Floor of a cargo drone's hub; 60 a year. Radii run from the centre in mm, angles from the x axis.

- Eight arm blocks, at 22.5° and every 45°: M6 screws at 450 and 485, 8 mm dowels (flush outside, 0.8 mm chamfer) at 467.5, all 24.5 either side. The block's shoulder stands at 498.
- Eight 3 mm walls, at 0° and every 45°: middle at 458.5, two 30 mm tabs 90 either side.
- M5: sixteen on R290 from 11.25°, four on R97 from 33.75°.
- M4 at 255 and 325 on every side's centre line.
- 3.5 mm tapping screws: sixteen on R242 from 11.25°.
- Stop button, 22.3 hole: 430, at 180°.
- M12 antenna studs: 425 out, 100 along, on the 0° and 135° sides.
- Grommets: 34 mm at 393 on all sides but 0° and 180°; 12 mm at x = −21.

Each arm pulls outward with 7.3 kN. Units inside need air.

Eight arms pull this plate outward, so it works as a flat sheet in tension. I take 3 mm 7075. Two dowels share each arm's 7.3 kN: 3.65 kN on the 8 × 2.2 mm behind the chamfer is 207 MPa in bearing, which 7075 carries well.

Every feature is a through cut, so a laser makes the blank without tooling, which suits 60 a year. The dowel holes are reamed together with the blocks, because the 6.6 mm screw holes leave play and can't locate.

The outline is an octagon, 933 mm across flats. Its corners are cut off at 497.8 mm, 0.2 mm short of the blocks' shoulders. The wall slots are 0.6 mm larger than the tabs each way.

Each side has three 34 mm openings. Six of the 24 take the battery leads' grommets and the others let air through. Two 14 mm slots at each corner open the plate further.

CAD program (CadQuery, mm):

```python
"""Bottom plate."""

import math
import cadquery as cq

ARM_COUNT = 8
ARM_ANGLE = 360 / ARM_COUNT
HUB_R = 505
PLATE_T = 3
WALL_R = 457
TAB_L, TAB_AT, TAB_PLAY = 30, 90, 0.6
VENT_D, VENTS = 34, [(360, 50), (360, -50), (393, 0)]  # on each side: outward, along the side
SLOT_R, SLOT_AT, SLOT_L, SLOT_W = 383, 22, 44, 14  # two at each corner
STANDOFF_R = 290
RADIO_SIDES, RADIO_AT = (3, 0), (425, 100)  # the antennas of radio and stop receiver hang under the hub
NOSE_R = 498
BLOCK_HOLES = [(x, y) for x in (-48, -13) for y in (-24.5, 24.5)]
BLOCK_DOWELS, DOWEL = [(-30.5, -24.5), (-30.5, 24.5)], (8, 16)  # they carry the arm's moment into each plate
TRAY_POST_ANGLE = 33.75
TRAY_POST_R = 97
UNIT_HOLES = (255, 325)
STOP_SIDE = 4
STOP_R, STOP_HOLE = 430, 22.3
HOOK_LEAD_X = -21
HOOK_LEAD_HOLE = 12
BAY_SCREW_R = 242
BAY_SCREW_CLEAR = 4
CLEAR = {3: 3.4, 4: 4.5, 5: 5.5, 6: 6.6}


def sin(angle):
    return math.sin(math.radians(angle))


def cos(angle):
    return math.cos(math.radians(angle))


def polar(radius, angle):
    return radius * cos(angle), radius * sin(angle)


def circle_of(radius, count, start=0, step=None):
    return [polar(radius, start + k * (step or 360 / count)) for k in range(count)]


def on_side(side, out, along):
    """A point of the hub's plan, given outward from the centre and along one of the eight sides."""
    angle = side * ARM_ANGLE
    return out * cos(angle) - along * sin(angle), out * sin(angle) + along * cos(angle)


STANDOFFS = circle_of(STANDOFF_R, 2 * ARM_COUNT, ARM_ANGLE / 4)
TRAY_POSTS = circle_of(TRAY_POST_R, 4, TRAY_POST_ANGLE)
BAY_SCREWS = circle_of(BAY_SCREW_R, 2 * ARM_COUNT, ARM_ANGLE / 4)
PLATE_DOWELS = [on_side(k + 0.5, NOSE_R + x, y) for k in range(ARM_COUNT) for x, y in BLOCK_DOWELS]
RADIO_HOLES = [on_side(side, *RADIO_AT) for side in RADIO_SIDES]


def make_hub_plate():
    """What both hub plates share: outline, vents, wall slots and the holes for blocks and standoffs."""
    noses = cq.Workplane("XY").polygon(ARM_COUNT, 2 * (NOSE_R - 0.2) / cos(ARM_ANGLE / 2)).extrude(PLATE_T)
    plate = (
        cq.Workplane("XY")
        .transformed(rotate=(0, 0, ARM_ANGLE / 2))
        .polygon(ARM_COUNT, 2 * HUB_R)
        .extrude(PLATE_T)
        .intersect(noses)
    )
    for k in range(ARM_COUNT):
        tabs = (
            cq.Workplane("XY")
            .transformed(rotate=(0, 0, k * ARM_ANGLE))
            .pushPoints([(WALL_R + PLATE_T / 2, at) for at in (-TAB_AT, TAB_AT)])
            .rect(PLATE_T + TAB_PLAY, TAB_L + TAB_PLAY)
            .extrude(PLATE_T)
        )
        slots = (
            cq.Workplane("XY")
            .transformed(rotate=(0, 0, (k + 0.5) * ARM_ANGLE))
            .pushPoints([(SLOT_R, -SLOT_AT), (SLOT_R, SLOT_AT)])
            .slot2D(SLOT_L, SLOT_W)
            .extrude(PLATE_T)
        )
        plate = plate.cut(tabs).cut(slots)
    return (
        cq.Workplane("XY", origin=(0, 0, PLATE_T))
        .add(plate.val())
        .pushPoints([on_side(k, *vent) for k in range(ARM_COUNT) for vent in VENTS])
        .hole(VENT_D)
        .pushPoints([on_side(k + 0.5, NOSE_R + x, y) for k in range(ARM_COUNT) for x, y in BLOCK_HOLES])
        .hole(CLEAR[6])
        .pushPoints(STANDOFFS)
        .hole(CLEAR[5])
        .pushPoints(PLATE_DOWELS)
        .hole(DOWEL[0])  # reamed together with the blocks
    )


def make_bottom_plate():
    return (
        make_hub_plate()
        .pushPoints(TRAY_POSTS)
        .hole(CLEAR[5])
        .pushPoints([on_side(side, out, 0) for side in range(ARM_COUNT) for out in UNIT_HOLES])
        .hole(CLEAR[4])
        .pushPoints(BAY_SCREWS)
        .hole(BAY_SCREW_CLEAR)
        .pushPoints(RADIO_HOLES)
        .hole(12.3)  # M12 stud
        .pushPoints([on_side(STOP_SIDE, STOP_R, 0)])
        .hole(STOP_HOLE)  # panel hole of IEC 60947-5-1
        .pushPoints([(HOOK_LEAD_X, 0)])
        .hole(HOOK_LEAD_HOLE)
    )


result = make_bottom_plate()
```
